Lower housing of a hand-worn controller; it carries a circuit board and a finger lever's angle sensor. 200 a year; sweat and drizzle.

Datum: front lower thumb-side corner; x to the wrist, y to the little finger, z up (mm); angles from x towards z.
- Plate below: M2 screws at (7.5, 9.5), (7.5, 55.5), (37, 50); 2.6 pegs at (7, 20), (40, 32).
- Cover from z 26.6: M2×8 screws from below at (4.9, 32), (4.9, 65.1), (50.1, 65.1), (33, 5.2); its 6 mm bosses end at z 25.
- Board: x 8.5–52.8, y 2–65, underside z 4.4; M2 at (16.5, 17), (44, 22.5), (41.5, 45). USB-C faces the thumb at x 21, z 7.6. Facing the wrist: buttons y 32.2 (stop, 9.5 cap) and 53.4, z 10; slide y 42.8, z 8.2.
- Sensor: M7 bush along y at x 11, z 18, seat y 4, tab 7.8 above.
- Around its nut: spring coil, 14.2 outside, tangential leg at 285°.
- Lever faces, at 151° and 20°, stop after +60° and −20°, at 1.7 N m.
- 2.5 lead: front wall, y 53.5, z 20.4.

Most of this box is interfaces, and 200 a year don't pay for a mould, so it is printed in PETG, floor down, with 1.6 mm walls. The bush hole is drilled to 7.2 mm afterwards.

Round the sensor the wall grows to 4 mm. A 2 mm deep well takes most of the nut and part of the spring, and leaves a 2 mm panel to clamp; a slot beside it holds the spring's leg.

Two ledges stop the lever. The smaller takes about 1,700 / 9.7 = 175 N on a 3 × 7.4 mm root, which is still to be tested. Their undersides slope, so they print without support.

The cover's screws sit deep in 7.8 mm posts, with heads at z 21, so 8 mm screws reach the cover and none shows on top. Guards 3 and 2 mm high surround stop and second button against chance presses. The lead's hole is open to the rim, so a grommet drops in with its lead already threaded.

Left open, the USB-C opening, 13 × 7.2 mm, would let drizzle in right in front of the board. So a silicone plug, cast in a printed mould, is worn whenever no cable is in. It measures 13.4 × 7.6 mm, which squeezes it by 0.2 mm all round, and stands out 2 mm to be gripped. The step and the ledge beside the opening leave no room for a flange, and 1.6 mm of wall is little to hold a plug, so a hollow tongue on it grips in the socket.

Neutral-cure silicone fills the 4 × 2.2 mm of the lead's slot that stays open above the grommet's 8 mm flange, the gap round the lead, and the notch for the sensor's tab, which opens into the well by 3 × 0.9 mm. It is wiped flush with the rim and, so that the spring stays free, with the well's floor, and cures before cover and lever go on.

Water still passes the switch's 5 × 2.5 mm slot and the gaps of 0.3 and 0.4 mm round stop and second button, and can creep in under the cover and, between plate and floor, through the 0.3 mm gaps round the pegs. The board's designer is therefore asked for a protective coating, with contacts, buttons and switch masked. Buttons and switch then stay bare just where water comes in, so sealed types are asked for too: buttons with 3.5 mm plungers, and a slide switch whose lever travels 2 mm within its slot. Until such types are found, buttons and switch remain the weak spot in drizzle.

CAD program (FreeCAD, mm):

```python
"""Shell."""

import math
import FreeCAD as App
import Part
from FreeCAD import Vector


def polar(reach, angle, start=(0, 0)):
    return start[0] + reach * math.cos(math.radians(angle)), start[1] + reach * math.sin(math.radians(angle))


WALL = 1.6  # of floor and sides
PLAY = 0.3  # between printed faces that only pass each other
LEAD_IN = 0.3
SCREW_D, SCREW_HOLE = 2, 2.4
SINK_D, SINK_H = 4.48, 1.24  # head to ISO 10642
INSERT_D = 3
BOSS_D = 6
BOX_L, BOX_W = 55, 70
STEP_X, STEP_Y, STEP_END, FACET_Y = 27.7, -3.3, 32.4, 25
BOX_CORNERS = [(0, 0, 2), (STEP_X, 0, 0.4), (STEP_X, STEP_Y, 1.8), (STEP_END, STEP_Y, 3), (BOX_L, FACET_Y, 4), (BOX_L, BOX_W, 4), (0, BOX_W, 4)]  # x, y, radius
SHELL_H = 26.6
POST_IN = WALL + PLAY + BOSS_D / 2  # the cover's bosses reach down between the walls and locate it there
POSTS = [(POST_IN, 32), (POST_IN, BOX_W - POST_IN), (BOX_L - POST_IN, BOX_W - POST_IN), (33, 5.2)]
POST_D, POST_H, POST_BORE, POST_SEAT = 7.8, 25, 5.3, 21
PORT_X, PORT_W, PORT_H = 21, 13, 7.2  # takes the overmould of a USB-C plug, 12.35 x 6.5 at most
LEAD_Y = 53.5
LEAD_Z = 20.4
LEAD_SLOT = 4
GROMMET_HOLE = 5
PEG_D = 2.6
BOARD_T = 1.6
BOARD_Z = 4.4
BOARD_TOP = BOARD_Z + BOARD_T
BOARD_SCREWS = [(16.5, 17), (44, 22.5), (41.5, 45)]  # the solder joints miss their bosses all along the board's way
BOARD_WAY = (-3.6, 2.6)  # it is lowered this far off its place, then slid under the sensor's pad and into the rear wall
USB_W = 8.94
USB_H = 3.26
BUTTON_YS = (32.2, 53.4)
BUTTON_D = 3.5
BUTTON_Z = 4
SWITCH_Y = 42.8
SWITCH_W = 4.4
SWITCH_TRAVEL = 2
GUARD_W, GUARD_H, GUARD_EDGE = 12.6, 13.6, 0.5
ARM_GUARD, ZERO_GUARD, ZERO_WELL_D = 3, 2, 9.6  # how far they stand out, and the mouth of the zero button's funnel
STOP_CAP_D = 9.5
PLATE_SCREWS = [(7.5, 9.5), (7.5, 55.5), (37, 50)]
PLATE_PEGS = [(7, 20), (40, 32)]
FLOOR_BOSS_H = 4
POT_PANEL = 2
POT_HOLE = 7.2
POT_TAB = 7.8
POT_ANGLE = 0
POT_WELL_D, POT_WELL, POT_PAD_D = 15.4, 2, 19  # the nut is sunk in the wall, with room for its socket
POT_Y = POT_WELL + POT_PANEL
SPRING_WIRE = 0.8
SPRING_R = 6.7
SPRING_START, SPRING_LEG, SPRING_SLOT = 285, 7, 1.2  # the straight leg leaves the coil at this angle, and lies in a slot of the wall
STOP_R, CURL_STOP, LIFT_STOP = 8, (211, 11.5, 5.6), (0, 17, 11.6)  # ledges that stop the lever, which turns about J1: angle, outer radius and foot
J1 = (11, 18)


def outline(corners, inset=0):
    """A polygon of (x, y, radius) corners, or what lies so far inside it."""
    arcs = []
    for i, (x, y, radius) in enumerate(corners):
        corner = Vector(x, y, 0)
        back = (Vector(*corners[i - 1][:2], 0) - corner).normalize()
        ahead = (Vector(*corners[(i + 1) % len(corners)][:2], 0) - corner).normalize()
        half = back.getAngle(ahead) / 2
        reach = radius / math.tan(half)
        middle = corner + (back + ahead).normalize() * (radius / math.sin(half) - radius)
        arcs.append((corner + back * reach, middle, corner + ahead * reach))
    edges = []
    for i, arc in enumerate(arcs):
        edges.append(Part.LineSegment(arcs[i - 1][2], arc[0]).toShape())
        edges.append(Part.Arc(*arc).toShape())
    face = Part.Face(Part.Wire(edges))
    return face.makeOffset2D(-inset) if inset else face


def places(points, shape):
    """Copies of a shape, one at each point."""
    return [shape.translated(Vector(x, y, 0)) for x, y in points]


def sink_from_below(points, z, depth):
    """Countersunk M2 holes whose heads face down at z."""
    head = Part.makeCone(SINK_D / 2, SCREW_D / 2, SINK_H, Vector(0, 0, z))
    hole = Part.makeCylinder(SCREW_HOLE / 2, depth, Vector(0, 0, z))
    return places(points, head.fuse(hole))


def bore(d, z0, z1, mouths=()):
    """A hole along z, with a lead-in at each of the mouths' heights."""
    hole = Part.makeCylinder(d / 2, z1 - z0, Vector(0, 0, z0))
    for z in mouths:
        hole = hole.fuse(Part.makeCone(d / 2 + LEAD_IN, d / 2, LEAD_IN, Vector(0, 0, z), Vector(0, 0, 1 if z == z0 else -1)))
    return hole


def beside(point, y, angle=0):
    """A place at the thumb-side wall: its x and y lie in the side view, its z points to the thumb."""
    turn = App.Rotation(Vector(1, 0, 0), 90) * App.Rotation(Vector(0, 0, 1), angle)
    return App.Placement(Vector(point[0], y, point[1]), turn).toMatrix()


def side_face(points, y):
    """A polygon of (x, z) points in the side view."""
    corners = [Vector(x, y, z) for x, z in points]
    return Part.Face(Part.makePolygon(corners + corners[:1]))


def stop_ledge(angle, reach, foot):
    """Stands out of the thumb-side wall as far as the step, with its top on a radius of J1 and its underside sloped."""
    inner, outer = polar(STOP_R, angle, J1), polar(reach, angle, J1)
    ledge = side_face([inner, outer, (outer[0], foot), (inner[0], foot)], WALL).extrude(Vector(0, STEP_Y - WALL, 0))
    edges = [e for e in ledge.Edges if abs(e.CenterOfMass.z - foot) < 0.01 and abs(e.CenterOfMass.y - STEP_Y) < 0.01]
    return ledge.makeChamfer(-STEP_Y, edges)


def guard(y, proud):
    """A pad round a button on the rear wall, with its underside sloped."""
    inner, face, low, high = BOX_L - WALL / 2, BOX_L + proud, BOARD_TOP + BUTTON_Z - GUARD_H / 2, BOARD_TOP + BUTTON_Z + GUARD_H / 2
    points = [(inner, low - 0.8 * proud), (BOX_L, low - 0.8 * proud), (face, low), (face, high), (inner, high)]
    pad = side_face(points, y - GUARD_W / 2).extrude(Vector(0, GUARD_W, 0))
    edges = [e for e in pad.Edges if abs(e.CenterOfMass.x - face) < 0.01 and e.CenterOfMass.z > low + 0.01]
    return pad.makeChamfer(GUARD_EDGE, edges)


arm, zero = (App.Placement(Vector(BOX_L, y, BOARD_TOP + BUTTON_Z), App.Rotation(Vector(0, 1, 0), 90)).toMatrix() for y in BUTTON_YS)
seat_slope = (POST_BORE - SINK_D) / 2

block = outline(BOX_CORNERS).extrude(Vector(0, 0, SHELL_H))
shell = block.makeChamfer(LEAD_IN, [e for e in block.Edges if e.CenterOfMass.z < 0.01])
shell = shell.cut(outline(BOX_CORNERS, WALL).extrude(Vector(0, 0, SHELL_H)).translated(Vector(0, 0, WALL)))

# pad behind the potentiometer's well
pot_pad = Part.makeCone(POT_PAD_D / 2 + POT_Y - WALL, POT_PAD_D / 2, POT_Y - WALL, Vector(J1[0], WALL, J1[1]), Vector(0, 1, 0))
shell = shell.fuse(pot_pad.common(block)).removeSplitter()

shell = shell.fuse([stop_ledge(*CURL_STOP), stop_ledge(*LIFT_STOP), *map(guard, BUTTON_YS, (ARM_GUARD, ZERO_GUARD))]).removeSplitter()
for points, d, high in ((POSTS, POST_D, POST_H), (BOARD_SCREWS, BOSS_D, BOARD_Z), (PLATE_SCREWS, BOSS_D, FLOOR_BOSS_H)):
    shell = shell.fuse(places(points, Part.makeCylinder(d / 2, high - WALL, Vector(0, 0, WALL)))).removeSplitter()

shell = shell.cut(places(POSTS, bore(POST_BORE, 0, POST_SEAT - seat_slope, mouths=[0])))
# the countersink runs on into the bore, so that no ledge is printed in the air
shell = shell.cut(places(POSTS, Part.makeCone(POST_BORE / 2, SINK_D / 2, seat_slope, Vector(0, 0, POST_SEAT - seat_slope))))
shell = shell.cut(sink_from_below(POSTS, POST_SEAT, POST_H - POST_SEAT))
shell = shell.cut(places(BOARD_SCREWS, bore(INSERT_D, 0, BOARD_Z)))
shell = shell.cut(places(PLATE_SCREWS, bore(INSERT_D, 0, FLOOR_BOSS_H)))
shell = shell.cut(places(PLATE_PEGS, bore(PEG_D + 2 * PLAY, 0, WALL, mouths=[0])))

shell = shell.cut(bore(POT_WELL_D, -POT_WELL, 0).transformed(beside(J1, 0)))
shell = shell.cut(bore(POT_HOLE, -POT_Y, -POT_WELL, mouths=[-POT_Y]).transformed(beside(J1, 0)))
# notch for the potentiometer's tab
notch = Part.makeBox(3, 2, POT_PANEL, Vector(-1.5, POT_TAB - 1, 0))
shell = shell.cut(notch.transformed(beside(J1, POT_Y, POT_ANGLE)))
# slot for the spring's leg
leg = SPRING_LEG + 2 * PLAY
slot = Part.makeBox(SPRING_SLOT, leg, POT_WELL, Vector(SPRING_R + SPRING_WIRE / 2 - SPRING_SLOT, -leg, 0))
shell = shell.cut(slot.transformed(beside(J1, POT_WELL, SPRING_START)))

# programming port; a silicone plug closes it while no cable is in
port = Part.makeBox(PORT_W, POT_Y, PORT_H, Vector(PORT_X - PORT_W / 2, 0, BOARD_TOP + USB_H / 2 - PORT_H / 2))
port = port.makeFillet(2, [e for e in port.Edges if e.BoundBox.YLength > POT_Y / 2])
shell = shell.cut(port)
# room for the socket as the board slides in
room_w = USB_W - BOARD_WAY[0] + 2 * PLAY
shell = shell.cut(Part.makeBox(room_w, POT_Y, BOARD_T + USB_H + PLAY, Vector(PORT_X + BOARD_WAY[0] / 2 - room_w / 2, WALL, BOARD_Z)))

# well for the stop cap
shell = shell.cut(bore(STOP_CAP_D + 2 * PLAY, -WALL - PLAY, ARM_GUARD).transformed(arm))
# funnel round the zero button
shell = shell.cut(bore(BUTTON_D + 0.8, -WALL, 0).transformed(zero))
shell = shell.cut(Part.makeCone(ZERO_WELL_D / 2 - ZERO_GUARD, ZERO_WELL_D / 2, ZERO_GUARD).transformed(zero))

# power switch
switch_l, switch_h = SWITCH_TRAVEL + 3, 2.5
shell = shell.cut(Part.makeBox(WALL, switch_l, switch_h, Vector(BOX_L - WALL, SWITCH_Y - switch_l / 2, BOARD_TOP + SWITCH_W / 2 - switch_h / 2)))

# the supply lead's grommet is pushed in from above
grommet = Part.makeCylinder(GROMMET_HOLE / 2, WALL, Vector(0, LEAD_Y, LEAD_Z), Vector(1, 0, 0))
lead_slot = Part.makeBox(WALL, LEAD_SLOT, SHELL_H - LEAD_Z, Vector(0, LEAD_Y - LEAD_SLOT / 2, LEAD_Z))
shell = shell.cut(grommet.fuse(lead_slot))

result = shell.removeSplitter()
Part.show(result)
```
